Six of these are needed a year, two for each of three fingers of a powered hand exoskeleton. Each bridges the back of a finger up to 18 mm wide, joins the two side rails of its cage and carries half of a servo's mount at its top. The rails are 1.4 mm wire, centred 11.5 mm either side of the finger's middle line and 1.85 mm above the hinge axis; at the finger's sides nothing may stand further in than their inner faces. Above the middle line, the servo's linkage swings from 16 mm over the hinge axis upward. On the shortest finger the two bridges stand 10.6 mm apart, and a stalled servo of 0.16 N·m pushes each one sideways at its top with 15 N. It is worn indoors against dry skin.

The rails are wire, so a wire arch with a foot along each rail is the simplest bridge, bent from hard-drawn copper and tinned for soldering.

The side push sets the diameter. Each leg takes 7.5 N over 10.5 mm, from foot to crown, or 79 N·mm. That is 138 MPa in 1.8 mm wire and 293 MPa in 1.4 mm. The yield is 400 MPa and the linkage adds loads of its own, so I take 1.8 mm.

The legs stand 0.2 mm further out than the rails' centres. That brings the thicker wire flush with the rails inside and keeps 21.6 mm clear for the finger. The crown's centre is 14 mm above the hinge axis, so its top at 14.9 mm stays 1.1 mm under the linkage. Shoulders of 8.5 mm radius follow the finger. Each foot runs 4 mm along its rail.

CAD program (build123d, mm):

```python
"""Narrow arch."""

import math
from collections import namedtuple
from build123d import *

WIRE = 1.4
STOUT = 1.8
SEAM = 0.05  # solder gap
KINK = 1.5
ARCH_FOOT = 4
EYE_R = 1.85
EYE_PLAY = 0.2  # between the two eyes of a hinge
Girth = namedtuple("Girth", "name narrow wide crown keel lean")  # half widths of knuckle ring and middle cage, and of first cage and tip; heights of arches and stirrups; x of the middle stirrup's keel
GIRTHS = ("Little", 10, 13, -11, 12.5), ("", 11.5, 14, -12, 14), ("Thumb", 13.5, 14.5, -12.5, 15)
SLIM, FULL, THICK = (Girth(name, half, half + WIRE + EYE_PLAY, *rest) for name, half, *rest in GIRTHS)  # 18.6, 21.6 and 25.6 clear at the hinges
SHOULDER = 5.5  # an arch curves in from this height


def bent(*corners, radius=KINK):
    """The path through corners (x, y, z) or (x, y, z, bend radius)."""
    points = [Vector(*tuple(c)[:3]) for c in corners]
    path, start = [], points[0]
    for before, here, after, corner in zip(points, points[1:], points[2:], corners[1:]):
        r = (*corner, radius)[3]
        a, b = (here - before).normalized(), (after - here).normalized()
        half = math.radians(a.get_angle(b)) / 2
        if half < 1e-4:
            continue
        into, out = here - a * r * math.tan(half), here + b * r * math.tan(half)
        straight = (into - start).dot(a)
        assert straight > -1e-4, f"no room for the bend at {here}"
        if straight > 1e-4:
            path.append(Edge.make_line(start, into))
        path.append(Edge.make_three_point_arc(into, here + (b - a).normalized() * r * (1 / math.cos(half) - 1), out))
        start = out
    return path + [Edge.make_line(start, points[-1])]


RAIL_Z = EYE_R
FLUSH = (STOUT - WIRE) / 2  # a stout arch stands this far off the middle of its rail, so that one side of it is flush


def on_rail(d):
    return RAIL_Z + (WIRE + d) / 2 + SEAM


def arch_path(left, right, crown, d, foot=-ARCH_FOOT):
    r, z = crown - SHOULDER, on_rail(d)
    return bent((foot, left, z), (0, left, z), (0, left, crown, r), (0, -right, crown, r), (0, -right, z), (foot, -right, z), radius=max(d, KINK))


def narrow_arch_path(girth):
    return arch_path(girth.narrow + FLUSH, girth.narrow + FLUSH, girth.crown, STOUT)


path = narrow_arch_path(FULL)
d = STOUT
bore = 0

with BuildPart() as part:
    with BuildSketch(Plane(path[0] @ 0, z_dir=path[0] % 0)):
        Circle(d / 2)
        if bore:
            Circle(bore / 2, mode=Mode.SUBTRACT)
    sweep(path=Wire(path))

result = part.part
```
